A link is needed between the hollow cone of a soil probe and the loose rod that carries its force upward. Taking the cone's inner floor as datum, there is an M4 hole 8 mm deep below it, countersunk to only Ø4.2. Above it, a fixed holder with a Ø5.1 bore extends from 5 to 50 mm, and a Ø4.76 rod stands with its flat end at 55 mm, in a Ø8 space. The link pushes that rod with up to 1,112 N, moves up 5 mm with the cone, and must catch on the holder when the cone has dropped 1 mm, so that the cone isn't left in the ground. It is fitted from above, through the holder. We need 500 a year; damp is possible.

Something must pass a Ø5.1 bore and still hang on its upper edge, so the link is a long screw with a head. I turn it from 6 mm hexagon bar in 303 stainless; the bar itself stays as the head and takes a socket wrench.

The shank is Ø4.8 and 51 mm long, which puts the head 1 mm above the holder. The head is 4 mm high, so its flat top meets the rod at 55 mm.

Below the shoulder come a relief, Ø3 and 1.5 mm long, and M4 thread to 6 mm, set with thread locker. The relief lets the shoulder seat fully.

That shoulder is the tight spot: outside the hole's countersink it has about 4.2 mm², or 262 MPa if it took all 1,112 N. The thread's neck adds 7.1 mm² and shares the load, but the joint should be tested. The shank itself sees 61 MPa.

CAD program (CadQuery, mm):

```python
"""Cone stem. Pushes the inner rod, and keeps the cone on the holder by its head; its shoulder lies on z = 0."""

import math

import cadquery as cq

TRAVEL = 5  # until the cone meets its holder; a full reading on the probe's gauge takes 1.6, and 4.1 with rods for 9.1 m
DROP = 1  # until the cone hangs on its stem's head: the rod pushes a piston against oil, which needs this room to swell by 70 K
STEM_THREAD = 4
EDGE = 0.5  # usual chamfer
ROD_STUD_L = 17
CONE_FLOOR = 16
HOLDER_L = 28
STEM_D, STEM_HEX, STEM_HEAD_L = 4.8, 6, 4
STEM_THREAD_L, STEM_NECK, STEM_RELIEF = 6, 3, 1.5
HOLDER_Z = CONE_FLOOR + TRAVEL
ROD_Z = HOLDER_Z + HOLDER_L
STEM_L = ROD_Z + ROD_STUD_L + DROP - CONE_FLOOR

stem = (
    cq.Workplane("XY", origin=(0, 0, -STEM_THREAD_L))
    .circle(STEM_THREAD / 2)
    .extrude(STEM_THREAD_L - STEM_RELIEF)
    .faces("<Z")
    .chamfer(EDGE)
    .faces(">Z")
    .workplane()
    .circle(STEM_NECK / 2)
    .extrude(STEM_RELIEF)
    .faces(">Z")
    .workplane()
    .circle(STEM_D / 2)
    .extrude(STEM_L)
)
head = (
    cq.Workplane("XY", origin=(0, 0, STEM_L))
    .polygon(6, STEM_HEX / math.cos(math.pi / 6))
    .extrude(STEM_HEAD_L)
)

result = stem.union(head)
```
